The last gear of a micro servo carries the arm and swings 90 degrees each way, with 0.3 N m at stall; 50,000 are made a year, and z=0 is the thrust face of the fixed journal below. A pinion of 12 teeth, module 0.5, profile shift 0.2 and 7.34 mm tip diameter drives it 2:1 from 9.1 mm away at z=1.6 to 5.6, a 4 x 7 x 3 mm bronze bush runs on the journal up to z=3.1, and a 6 mm bore ball bearing sits at z=9.8 to 12.3. Standard 25-tooth, 5.9 mm arms seat from z=13.9 to 17.5 with a 2.2 mm tapping screw, a sensor shaft, 2 mm with flats 1.3 mm apart from z=4.9 upward, ends at z=7.7, and fixed shoulders from z=5.6 upward, beyond 5.1 mm radius, stop it at 95 degrees; the chamber wall is at 6.65 mm. The pinion carries an 11 mm wheel at z=5.6 to 9.5, whose rim passes 3.6 mm from the shaft's axis.

Wheel, shaft and spline are one moulding in glass-filled nylon, so no joint has to carry the 0.3 N m. The wheel has 24 teeth and is 5.2 mm wide, 3.7 mm of it in mesh, for a tooth force of 0.3 / 0.00564 = 53 N.

The bush is pressed into a 6.94 mm seat inside the wheel, so the lower support costs no height. Above, a 6.8 mm shoulder carries the bearing's inner ring.

The sensor shaft must follow without taking load. Its socket fits closely only across the flats, at 1.31 mm, and is 2.3 mm wide the other way. The screw's 1.75 mm pilot hole ends 1 mm above it.

With 180 degrees of travel, part of the rim never meets the pinion. A stop lug 2 mm wide stands there, 3.4 mm above the wheel. Its foot fills two tooth gaps, which ties it to the rim.

The model, in build123d:

```python
"""Output gear. Last wheel, output shaft and spline in one piece

The model's z = 0 is the wheel's underside, 0.1 above the journal's thrust face; at neutral the pinion lies toward -X.
SEAM_Z, OUTPUT_Z, OUTPUT_TOP, BEARING_Z, HORN_Z, POT_KEY_Z and POT_SHAFT_TOP are heights above the servo's base,
where the thrust face lies at 16.7."""

import math
from build123d import *

WIDTH = 15
DRAFT = 0.5
SEAM_Z = 16.5  # upper seam
LEAD_IN = 0.3
EDGE_R = 0.3
HORN_PILOT_D, HORN_PILOT_DEPTH = 1.75, 8.5
LAST_CENTRES = 9.1
STAGE_4 = (0.5, 12, 24, 0.2, 7.34, 12.7, LAST_CENTRES)  # module, teeth of pinion and wheel, the pinion's profile shift, tip diameters of pinion and wheel, centre distance
PRESSURE_ANGLE = 20
PINION_CLEARANCE, WHEEL_CLEARANCE = 0.3, 0.2  # x module, between the root and the tip of the mating tooth
TOOTH_THINNING = 0.02  # x module, on each gear
MESH_PLAY = 0.02  # by which each centre distance exceeds that of the profile shifts
RIM_GAP = 0.3  # between a turning rim and what it passes
OUTPUT_FACE = 5.2
OUTPUT_Z = SEAM_Z + RIM_GAP
OUTPUT_TOP = OUTPUT_Z + OUTPUT_FACE
DIMPLE_D = 1.6
DIMPLE_DEPTH = 0.2
GATE_4_R = 4.5
DEEP_DIMPLE = 0.4
LUG_W, LUG_H, LUG_FOOT_W, LUG_PROUD = 2, 3.4, 3.3, 0.06
SHAFT_D, SHOULDER_D = 6, 6.8
BEARING_W = 2.5
BEARING_Z = 26.5
SPLINE_TEETH = 25
SPLINE_D = 5.9
SPLINE_ROOT_D = 5.35
SPLINE_L, SPLINE_NOSE = 3, 0.6
BUSH_BORE, BUSH_D, BUSH_L, BUSH_PRESS = 4, 7, 3, 0.06  # as moulded; the seat widens as the nylon takes up moisture
JOURNAL_FOOT_D = 4.8
HORN_Z = 30.6
POT_SHAFT_D = 2
POT_FLATS = 1.3
POT_SHAFT_TOP = 24.4
POT_KEY_Z, POT_KEY_PLAY, POT_SHAFT_ROOM = 22, 0.01, 0.3
ON_BASE = (Align.CENTER, Align.CENTER, Align.MIN)


def level(z):
    return Plane.XY.offset(z)


def tan(degrees):
    return math.tan(math.radians(degrees))


def polar(radius, angle):
    return radius * math.cos(angle), radius * math.sin(angle)


def involute(angle):
    return math.tan(angle) - angle


def tip_radius(stage, pinion=False):
    return stage[4 if pinion else 5] / 2


def teeth(stage, z, pinion=False):
    """Involute outline with fully rounded roots, at height z. A pinion has a gap on +X, a wheel a tooth on -X."""
    module, pinion_count, wheel_count, pinion_shift, *_, centres = stage
    pressure, both = math.radians(PRESSURE_ANGLE), pinion_count + wheel_count
    working = math.acos(module * both / 2 * math.cos(pressure) / (centres - MESH_PLAY))
    wheel_shift = both * (involute(working) - involute(pressure)) / (2 * math.tan(pressure)) - pinion_shift
    count, shift, clearance = (pinion_count, pinion_shift, PINION_CLEARANCE) if pinion else (wheel_count, wheel_shift, WHEEL_CLEARANCE)
    base, pitch = module * count / 2 * math.cos(pressure), 2 * math.pi / count
    root, tip = centres - tip_radius(stage, not pinion) - clearance * module, tip_radius(stage, pinion)
    half_tooth = (math.pi / 2 + 2 * shift * math.tan(pressure) - TOOTH_THINNING) / count + involute(pressure)
    # The flank runs by its roll angle, from where the root's round touches it to the tip.
    top = math.tan(math.acos(base / tip))
    round_bottom = lambda roll: base * (roll + math.tan((math.pi / 2 - (pitch / 2 - half_tooth + roll)) / 2))
    foot = min((top * k / 100 for k in range(5, 100)), key=lambda roll: abs(round_bottom(roll) - root))
    flank = [(base * math.hypot(1, roll), half_tooth - involute(math.atan(roll))) for roll in (foot + (top - foot) * k / 5 for k in range(6))]
    with BuildSketch(level(z)) as outline:
        with BuildLine():
            for k in range(count):
                middle = k * pitch + (pitch / 2 if pinion else math.pi)
                rising = [polar(r, middle - a) for r, a in flank]
                falling = [polar(r, middle + a) for r, a in reversed(flank)]
                Spline(rising)
                ThreePointArc(rising[-1], polar(tip, middle), falling[0])
                Spline(falling)
                ThreePointArc(falling[-1], polar(root, middle + pitch / 2), polar(flank[0][0], middle + pitch - flank[0][1]))
        make_face()
    return outline.sketch


def spline_points(play=0.0):
    """Corners of the 25-tooth serration; play is added on the diameter."""
    tip, root, pitch = (SPLINE_D + play) / 2, (SPLINE_ROOT_D + play) / 2 + 0.01, 2 * math.pi / SPLINE_TEETH
    corners = [(root, -0.4), (tip, -0.1), (tip, 0.1), (root, 0.4)]
    return [polar(r, (k + part) * pitch) for k in range(SPLINE_TEETH) for r, part in corners]


def blind_hole(d, depth, lead_in=LEAD_IN):
    """A flat-bottomed hole with a chamfered mouth, from z = 0 downward."""
    with BuildPart() as hole:
        with BuildSketch(Plane.XZ):
            Polygon((0, 0), (0, -depth), (d / 2, -depth), (d / 2, -lead_in), (d / 2 + lead_in, 0), align=None)
        revolve(axis=Axis.Z)
    return hole.part


def drafted(outline, height, angle=DRAFT):
    """A prism on a level outline, upward or downward, whose sides lean in by the draft angle."""
    with BuildPart() as prisms:
        for face in outline.faces():
            neutral = Plane(face.center(), z_dir=(0, 0, height))
            with BuildPart() as prism:
                extrude(face, abs(height), dir=neutral.z_dir)
                draft([f for f in prism.faces() if abs(f.normal_at().Z) < 0.5], neutral, angle)
    return prisms.part


def gate_dimples(radius, depth=DIMPLE_DEPTH):
    """Three hollows in a ring, from z = 0 upward."""
    with BuildPart() as dimples:
        with PolarLocations(radius, 3):
            Cone(DIMPLE_D / 2, DIMPLE_D / 2 - DIMPLE_DEPTH, depth, align=ON_BASE)
    return dimples.part


def pot_flats(z, play=0.0, relief=0.0):
    """Section of the potentiometer's shaft between its two flats."""
    with BuildSketch(level(z)) as section:
        Circle((POT_SHAFT_D + relief) / 2)
        Rectangle(POT_FLATS + play, 2 * POT_SHAFT_D, mode=Mode.INTERSECT)
    return section.sketch


spline_z, key_z = HORN_Z - OUTPUT_Z, POT_KEY_Z - OUTPUT_Z
top = spline_z + SPLINE_L + SPLINE_NOSE
with BuildPart() as gear:
    extrude(teeth(STAGE_4, 0), OUTPUT_FACE)
    # shoulder, bearing seat and the core of the spline
    with BuildSketch(Plane.XZ):
        Polygon((0, OUTPUT_FACE), (SHOULDER_D / 2 + (BEARING_Z - OUTPUT_TOP) * tan(DRAFT), OUTPUT_FACE),
                (SHOULDER_D / 2, BEARING_Z - OUTPUT_Z), (SHAFT_D / 2, BEARING_Z - OUTPUT_Z),
                (SHAFT_D / 2, BEARING_Z + BEARING_W - OUTPUT_Z), (SPLINE_D / 2 + 0.01, spline_z), (SPLINE_ROOT_D / 2, spline_z),
                (SPLINE_ROOT_D / 2, top - LEAD_IN), (SPLINE_ROOT_D / 2 - LEAD_IN, top), (0, top), align=None)
    revolve(axis=Axis.Z)
    with BuildSketch(level(spline_z)):
        Polygon(spline_points(), align=None)
    extrude(amount=SPLINE_L)
    # stop lug, on the part of the rim that never comes into mesh; its foot fills two tooth gaps
    for width, z, height in ((LUG_FOOT_W, 0, OUTPUT_FACE), (LUG_W, OUTPUT_FACE, LUG_H)):
        with BuildSketch(level(z), mode=Mode.PRIVATE) as lug:
            Rectangle(WIDTH, width, align=(Align.MIN, Align.CENTER))
            Circle(tip_radius(STAGE_4) + LUG_PROUD - z * tan(DRAFT), mode=Mode.INTERSECT)
        add(drafted(lug.sketch, height))
    add(gate_dimples(GATE_4_R, DEEP_DIMPLE), mode=Mode.SUBTRACT)
    # seat of the bush, room over the journal, socket for the potentiometer, and the horn screw's pilot hole
    with Locations(Rotation(180, 0, 0)):
        add(blind_hole(BUSH_D - BUSH_PRESS, BUSH_L), mode=Mode.SUBTRACT)
        add(blind_hole(JOURNAL_FOOT_D, BUSH_L + RIM_GAP), mode=Mode.SUBTRACT)
    with Locations((0, 0, BUSH_L)):
        Cone(BUSH_BORE / 2, (POT_SHAFT_D + POT_SHAFT_ROOM) / 2 + 0.1, key_z - BUSH_L, align=ON_BASE, mode=Mode.SUBTRACT)
    extrude(pot_flats(key_z, POT_KEY_PLAY, POT_SHAFT_ROOM), POT_SHAFT_TOP + EDGE_R - POT_KEY_Z, mode=Mode.SUBTRACT)
    with Locations((0, 0, top)):
        add(blind_hole(HORN_PILOT_D, HORN_PILOT_DEPTH), mode=Mode.SUBTRACT)

result = gear.part
```
